Stop a battery pack from rattling in a floor robot. The pack weighs 400 g and is 134 mm long and 37 mm wide. Its long edges are rounded by 9.2 mm, so the flat on top is 18.6 mm wide. It goes into its bay from below, and a screwed cover with ribs holds it there. Between the pack's top and the bay's flat roof 1 mm is left, and moulding tolerances change that gap a little.

The piece travels in and out with the pack. The robot bumps over door bars all its life; the pack gets warm when charging. One per robot, 100,000 a year.

A strip of foam takes up the gap and its tolerances at once, where a rigid rib would either rattle or press on the cells. It is cut from 1.5 mm sheet and squeezed by a third to the 1 mm gap, so it still presses if the gap grows by a few tenths.

It is 100 mm long, three quarters of the pack, so the pack cannot rock end to end. A width of 14 mm suits the 18.6 mm flat; the strip is set 3 mm off the pack's centre line, so one edge runs 0.7 mm onto the rounding. The corners are rounded by 2 mm, so that they do not peel when the pack slides in.

The pack's weight, 3.9 N, rests on the cover's ribs; the foam is loaded when a door bar throws the pack up. Assuming five times the weight, that is 20 N over 1,400 mm², or 14 kPa. So the foam must press with at least 14 kPa when squeezed by a third, and must keep its spring for years against a warm pack. Low-set microcellular polyurethane is sold in such grades; common polyethylene or EVA foam would take a set and let the pack rattle. Sheet of that foam and a simple die are enough.

CAD program (build123d, mm):

```python
"""Battery pad."""

import math
from build123d import *

DRAFT = 0.6
AXES = {"z": (Plane.XY, 1), "x": (Plane.YZ, 1), "y": (Plane.XZ, -1)}


def tan(degrees):
    return math.tan(math.radians(degrees))


def rect(x0, x1, y0, y1, r=0.0):
    with BuildSketch() as s:
        with Locations(((x0 + x1) / 2, (y0 + y1) / 2)):
            RectangleRounded(abs(x1 - x0), abs(y1 - y0), r) if r else Rectangle(abs(x1 - x0), abs(y1 - y0))
    return s.sketch


def rects(w, h, places, r=0.0):
    return [rect(x - w / 2, x + w / 2, y - h / 2, y + h / 2, r) for x, y in places]


def drafted(sketch, start, end, draft=DRAFT, axis="z"):
    """Extrusions along an axis that narrow from start to end by the draft (or widen, if it is negative)."""
    plane, way = AXES[axis]
    solids, height = [], abs(end - start)
    for face in (f for one in (sketch if isinstance(sketch, list) else [sketch]) for f in one.faces()):
        face, z0, z1 = face if face.normal_at().Z > 0 else -face, start * way, end * way
        if len(face.edges()) == 1:
            r = face.edge().radius
            solid = Pos(face.edge().arc_center) * (Solid.make_cone(r, r - height * tan(draft), height) if draft else Solid.make_cylinder(r, height))
        elif draft < 0:
            wide = Face(face.outer_wire().offset_2d(-height * tan(draft), kind=Kind.INTERSECTION))
            solids += drafted(wide, end, start, -draft, axis)
            continue
        else:
            solid = Solid.extrude_taper(face, (0, 0, height), draft) if draft else Solid.extrude(face, (0, 0, height))
        solids.append(plane.location * Pos(0, 0, z0) * (solid if z1 > z0 else solid.mirror(Plane.XY)))
    return solids


def pad(sketch, start, end, draft=DRAFT, axis="z"):
    add(drafted(sketch, start, end, draft, axis))


with BuildPart() as p:
    pad(rects(100, 14, [(0, -3)], 2), 0, 1.5, 0)

result = p.part
```
